- Job: close the far end of a motor slide, steady the end of its ball screw and stop the saddle.
- Datum: slide's middle y = 0, bench z = 0, the base's end face x = 0, outward positive.
- Base end: 130 wide, walls 50 high, M4 threads at y ±60, z 10 and 45. Two bench-bolt slots open downward at y ±36, 16.5 wide and 9 high; bolts must still slide in from this end.
- Screw bearing 10 x 22 x 6, axis at z 45, lying from x −1 to 5. The screw may grow by some 0.3 mm.
- Rubber buffer, 15 in diameter and 8 long, with an M4 stud 6 long, at y 0, z 63, facing inward. If the motor drives into it: 2π x 1.9 N m / 10 mm = 1.2 kN.
- Dust cover, resting on top: 95 wide inside, underside at z 78.5 over the middle 60, 76.5 at the sides; an M4 screw comes down at x 4, 4 mm from its end.
- Yearly need: 300.

The stop force decides the strength. 1.2 kN between screws 120 mm apart bends the plate with 36 N m. At the worst, only the 18 mm of metal left above the bearing seat takes it. At 8 mm thick that gives 36 000 / (18 x 8² / 6) = 188 MPa, under the 275 at which 6061-T6 yields.

The bearing seat is 22 mm in diameter and 6 deep. The ring enters 5 mm, so it has 1 mm to move outward as the screw warms, and it isn't pressed in. A 2 mm web closes the seat against dust.

The buffer's hole is at z 64, 1 mm above the brief's height. At z 63 the buffer would be in the ring's way: it would reach down to z 63 − 7.5 = 55.5 and the ring reaches up to 45 + 11 = 56, so they would collide by 0.5 mm as the ring enters its seat. At z 64 there is a gap of 0.5 mm. The saddle's end face goes up to z 69, so it still meets the buffer. The lead engineer is asked to confirm the new height.

Two notches, 17.5 wide and 9.5 high, leave the bench slots open.  Above the base the plate narrows to 94 mm to fit inside the cover, whose screw has a thread in the top edge. The upper end screws lie in open corner steps, the lower ones in counterbores. It is milled from plate, tumbled and anodised, with threads and seat masked.

The model, in FreeCAD:

```python
"""End plate."""

import FreeCAD as App
import Part
from FreeCAD import Vector

SIDES = (-1, 1)
PITCH = {3: 0.5, 4: 0.7, 5: 0.8, 6: 1}  # ISO metric coarse
CLEAR = {3: 3.4, 4: 4.5, 5: 5.5, 6: 6.6}
SLIDE_W = 130
WALL_H = 50
WALL_T = 10
END_T = 8
END_STEP = 4.5
AXIS_Z = 45
SLOT_Y = 36
SLOT_W = 16.5
SLOT_DEEP = 9
COVER_W = 100
COVER_T = 2.5
COVER_TOP = 81
COVER_EDGE = 79
COVER_FLAT = 60
SMALL_BEARING = (10, 22, 6)
BUFFER_Z = 64  # 1 above the brief's height, so that the bearing's ring clears the buffer
LOWER_HOLES = [(s * (SLIDE_W - WALL_T) / 2, 10) for s in SIDES]
UPPER_HOLES = [(s * (SLIDE_W - WALL_T) / 2, WALL_H - WALL_T / 2) for s in SIDES]


def tapped(body, x, d, depth):
    """A blind thread in the top face, drilled three pitches deeper."""
    top, down = Vector(x, 0, COVER_TOP - COVER_T), Vector(0, 0, -1)
    body = body.cut(Part.makeCylinder(d / 2, depth, top, down))
    return body.cut(Part.makeCylinder((d - PITCH[d]) / 2, depth + 3 * PITCH[d], top, down))


def edges_along_x(body):
    """The straight edges parallel to x."""
    return [e for e in body.Edges if abs(e.tangentAt(e.FirstParameter).x) > 0.99]


def corners(body, y, z):
    """Selects the outline's corners at height z, out to y on both sides."""
    return [
        e
        for e in edges_along_x(body)
        if abs(abs(e.Vertexes[0].Y) - y) < 0.1 and abs(e.Vertexes[0].Z - z) < 0.1
    ]


def bore(y, z, d, depth=END_T, x=0):
    """A cylinder along x that starts at x."""
    return Part.makeCylinder(d / 2, depth, Vector(x, y, z), Vector(1, 0, 0))


def rounded_block(y, z, width, height, depth, radius):
    """A block from x = 0, centred on y and z, with its edges along x rounded."""
    block = Part.makeBox(depth, width, height, Vector(0, y - width / 2, z - height / 2))
    return block.makeFillet(radius, edges_along_x(block))


def slide_end():
    """The plate before bearing seat, buffer hole and notches; its outer face lies at x = 0 and x runs inward, against the brief's datum."""
    edge, neck, top = SLIDE_W / 2, COVER_W / 2 - COVER_T - 0.5, COVER_TOP - COVER_T
    eave = COVER_EDGE - COVER_T - 0.2
    half = [(edge, 0), (edge, WALL_H), (neck, WALL_H), (neck, eave), (COVER_FLAT / 2 - 1, top)]
    outline = [Vector(0, y, z) for y, z in half + [(-y, z) for y, z in reversed(half)]]
    plate = Part.Face(Part.makePolygon(outline + outline[:1])).extrude(Vector(END_T, 0, 0))
    plate = plate.makeFillet(6.5, corners(plate, neck, WALL_H))
    plate = plate.makeFillet(2, corners(plate, neck, eave))
    plate = plate.makeFillet(2, corners(plate, edge, 0) + corners(plate, edge, WALL_H))

    open_corner = WALL_T + 2 * END_STEP
    cuts = [
        rounded_block(s * edge, WALL_H, open_corner, open_corner, END_STEP, END_STEP)
        for s in SIDES
    ]
    cuts += [bore(y, z, CLEAR[4]) for y, z in UPPER_HOLES]

    # for socket cap screws, whose heads end 0.5 under the face
    for y, z in LOWER_HOLES:
        cuts += [bore(y, z, CLEAR[4]), bore(y, z, 2 * 4, 4 + 0.5)]

    for tool in cuts:
        plate = plate.cut(tool)
    return tapped(plate, END_T / 2, 4, 7)


plate = slide_end()
plate = plate.cut(bore(0, AXIS_Z, SMALL_BEARING[1], SMALL_BEARING[2], END_T - SMALL_BEARING[2]))
plate = plate.cut(bore(0, BUFFER_Z, 4))

for s in SIDES:
    plate = plate.cut(rounded_block(s * SLOT_Y, 0, SLOT_W + 1, 2 * SLOT_DEEP + 1, END_T, 2))

result = plate.removeSplitter()
Part.show(result)
```
